We need the front cross member at the top of a welded machine cabinet. It holds the upper edge of a sheet-metal operator console.

Take the cabinet's front plane, its middle and its top face as datum. The member runs between two top rails of 40 mm square tube, whose inner faces are 870 mm apart; its top and front lie flush with theirs. The console's 1.5 mm sheet lies flat on top and is held from above by three M6 screws, 20 mm behind the front plane, at the middle and 300 mm to either side. Nobody can reach underneath with a spanner. A machine plate begins 52 mm behind the front plane.

Worst case is a person leaning on the console: 300 N down and 160 N forward, both at mid-length. Indoor workshop, 60 a year.

The rail has to bridge 870 mm, carry a leaning person and offer three strong threads on a flat top.

I use the same 40 x 40 x 3 mm S235 tube as the rails that it meets, sawn square to 870 mm and welded in. Even if its ends could turn freely, the bending moments are 300 x 870 / 4 = 65 N m and 160 x 870 / 4 = 35 N m. Together they give under 30 MPa at the middle hole.

A 3 mm wall would hold only three turns of an M6 thread, so the top takes rivet nuts, which are set from outside. Their 9 mm holes are countersunk to 12 mm, so that the heads lie flush and the console's sheet stays flat. The holes are drilled after welding, from a template of the console, because welding moves the tube. Powder coating follows with the whole frame.

The model, in CadQuery:

```python
"""Console rail. The origin is the tube's centre: at the cabinet's middle, 20 mm behind its front plane and 20 mm below its top face."""

import cadquery as cq

WIDTH = 950
TUBE = 40
TUBE_WALL = 3
INNER = WIDTH / 2 - TUBE
RAIL_HOLES = (-300, 0, 300)
RIVET_NUT, RIVET_HEAD = (9, 13, 5), 12  # countersunk M6 rivet nut as set: diameter, length, depth at which its thread begins
length = 2 * INNER
holes = RAIL_HOLES

tube = (
    cq.Workplane("XY")
    .box(length, TUBE, TUBE)
    .edges("|X")
    .fillet(TUBE_WALL)
    .cut(cq.Workplane("XY").box(length, TUBE - 2 * TUBE_WALL, TUBE - 2 * TUBE_WALL))
)
if holes:  # drilled after welding, from a template of the piece that they hold
    tube = (
        tube.faces(">Z")
        .workplane(origin=(0, 0, TUBE / 2))
        .pushPoints([(x, 0) for x in holes])
        .cskHole(RIVET_NUT[0], RIVET_HEAD, 90, depth=TUBE_WALL)
    )

result = tube
```
